- Job: middle gear of a tiny servo, and also the strut that carries thumb pressure on the output shaft down to the case.
- Datum: its own underside at z 0, on its axis.
- Runs loose on a 0.7 mm steel shaft.
- Stands on a fixed crescent wall, 1.05 to 1.65 mm from the axis. A washer of 2 mm with a 0.75 mm bore lies on it at z 2.55 and presses with up to 30 N while nothing turns.
- Driver at 3.9 mm: 8 acetal teeth, module 0.2, shift +0.3, from z -0.25 to 0.75.
- Driven wheel on the same axis as the driver: 30 teeth, module 0.2, shift -0.25, at z 0.85 to 2.3.
- Pressure angle 25°; torque passed on 3.7 mN m.
- Nearest wall 3.4 mm from the axis.
- The maker can't fill long acetal sleeves thinner than 0.8 mm.

We need 200,000 a year.

The driven wheel is tall, so the pinion on this gear becomes a sleeve 1.85 mm long with only 0.36 mm between bore and tooth roots. Acetal won't fill that here, so the gear is PA6.

The centres give 31 teeth on the wheel and 9 on the pinion. The wheel is 0.6 mm thick and 6.46 mm across, which leaves 0.17 mm to the nearest wall and 0.25 mm to the wheel above.

For the push, a plain hub 0.1 mm high and 1.4 mm across tops the pinion. It meets the washer on 1.1 mm², so 30 N makes 27 MPa, which nylon stands for a moment. The washer touches only this hub and stays off the tooth ends.

The underside is flat where it sits on the crescent. The gate's dimple is centred 2.1 mm from the axis and starts at 1.7 mm, just outside the wall, so that a gate stub can't scrape on it.

The model, in CadQuery:

```python
"""Gear B."""

import math
import cadquery as cq


class Mesh:
    def __init__(self, module, pinion, wheel, shift, backlash):
        self.module = module
        self.pinion = pinion
        self.wheel = wheel
        self.shift = shift
        self.backlash = backlash


LEAD_IN = 0.15
MESH_2 = Mesh(0.2, 8, 31, 0.3, 0.03)
MESH_3 = Mesh(0.2, 9, 30, 0.25, 0.02)
PRESSURE_ANGLE = 25  # for strong roots on pinions of few teeth
ADDENDUM, TIP_GAP = 0.95, 0.04  # in modules, and in mm between tip and root
RUN_PLAY = 0.02  # on the diameter; the bores are precision-moulded to 0.005, and the pins ground
FACE_A = 0.6
FACE_B = 0.6
FACE_C = 1.45
WHEEL_GAP = 0.25
GEAR_BOSS_H, HUB_H = 0.15, 0.1  # the thrust faces under wheel A and on top of pinions A and B
DIMPLE_D, DIMPLE_DEPTH = 0.8, 0.2  # each wheel's gate is sunk in its underside
WHEEL_GATE_R = 2.1
DECK = 9.8  # the gear deck lies in a shallow well under the upper seam
GEAR_A_Z = DECK + GEAR_BOSS_H
GEAR_B_Z = GEAR_A_Z + FACE_A + WHEEL_GAP
GEAR_C_Z = GEAR_B_Z + FACE_B + WHEEL_GAP
OUTPUT_Z = GEAR_C_Z + FACE_C + WHEEL_GAP
POT_SHAFT_D = 0.7


def polar(r, degrees):
    return r * math.cos(math.radians(degrees)), r * math.sin(math.radians(degrees))


def bore(d, mouth, end, lead_in=LEAD_IN):
    """A bore from z = mouth to z = end with a lead-in at its mouth."""
    way = math.copysign(lead_in, end - mouth)
    return (
        cq.Workplane("XZ")
        .polyline([(0, mouth), (d / 2 + lead_in, mouth), (d / 2, mouth + way), (d / 2, end), (0, end)])
        .close()
        .revolve(360, (0, 0, 0), (0, 1, 0))
    )


def tip_radius(mesh, count, shift):
    return mesh.module * (count / 2 + shift + ADDENDUM)


def root_radius(mesh, count, shift):
    return mesh.module * (count / 2 + shift - ADDENDUM) - TIP_GAP


def teeth(z, mesh, count, shift, thinning, first):
    """An involute gear's section at height z with full-round roots; its first tooth points at that angle."""
    alpha, step = math.radians(PRESSURE_ANGLE), 360 / count
    base_r, tip_r, root_r = mesh.module * count / 2 * math.cos(alpha), tip_radius(mesh, count, shift), root_radius(mesh, count, shift)
    half_at_base = (math.pi / 2 + 2 * shift * math.tan(alpha) - thinning / mesh.module) / count + math.tan(alpha) - alpha

    def roll_at(r):
        return math.sqrt(max((r / base_r) ** 2 - 1, 0))

    def half_tooth(roll):
        return half_at_base - roll + math.atan(roll)

    # The root's round touches both flanks; they start from it, or from the base circle
    round_r = 0
    for _ in range(30):
        round_r = base_r * (math.pi / count - half_tooth(roll_at(root_r + round_r)))
    start = max(roll_at(root_r + round_r) - round_r / base_r, 0)
    rolls = [start + (roll_at(tip_r) - start) * math.sqrt(k / 5) for k in range(6)]
    flank = [(base_r * math.hypot(1, roll), math.degrees(half_tooth(roll))) for roll in rolls]
    (foot_r, foot), tip = flank[0], flank[-1][1]
    section = cq.Workplane("XY", origin=(0, 0, z)).moveTo(*polar(foot_r, first - foot))
    for a in (first + k * step for k in range(count)):
        section = (
            section.spline([polar(r, a - half) for r, half in flank[1:]], includeCurrent=True)
            .lineTo(*polar(tip_r, a + tip))
            .spline([polar(r, a + half) for r, half in flank[-2::-1]], includeCurrent=True)
            .threePointArc(polar(root_r, a + step / 2), polar(foot_r, a + step - foot))
        )
    return section.close()


def pinion_teeth(z, mesh, toward):
    """A tooth points toward the wheel."""
    return teeth(z, mesh, mesh.pinion, mesh.shift, 0, toward)


def wheel_teeth(z, mesh, toward):
    """A gap points toward the pinion."""
    return teeth(z, mesh, mesh.wheel, -mesh.shift, mesh.backlash, toward + 180 / mesh.wheel)


def gate_dimple(r):
    """In a wheel's underside; the gate breaks off inside it, clear of the next wheel"""
    cone = cq.Solid.makeCone(DIMPLE_D / 2, (DIMPLE_D - DIMPLE_DEPTH) / 2, DIMPLE_DEPTH)
    return cq.Workplane(obj=cone).translate((-r, 0, 0))


wheel = MESH_2
pinion = MESH_3
toward_driver = 180
toward_driven = 180
face = FACE_B
height = OUTPUT_Z - GEAR_B_Z
hub = HUB_H
shaft_d = POT_SHAFT_D

result = (
    wheel_teeth(0, wheel, toward_driver)
    .extrude(face)
    .union(pinion_teeth(face, pinion, toward_driven).extrude(height - face - hub))
    .union(cq.Workplane("XY").circle(root_radius(pinion, pinion.pinion, pinion.shift) - RUN_PLAY).extrude(height))
    .cut(bore(shaft_d + RUN_PLAY, 0, height, lead_in=LEAD_IN / 2))
    .cut(gate_dimple(WHEEL_GATE_R))
)
```
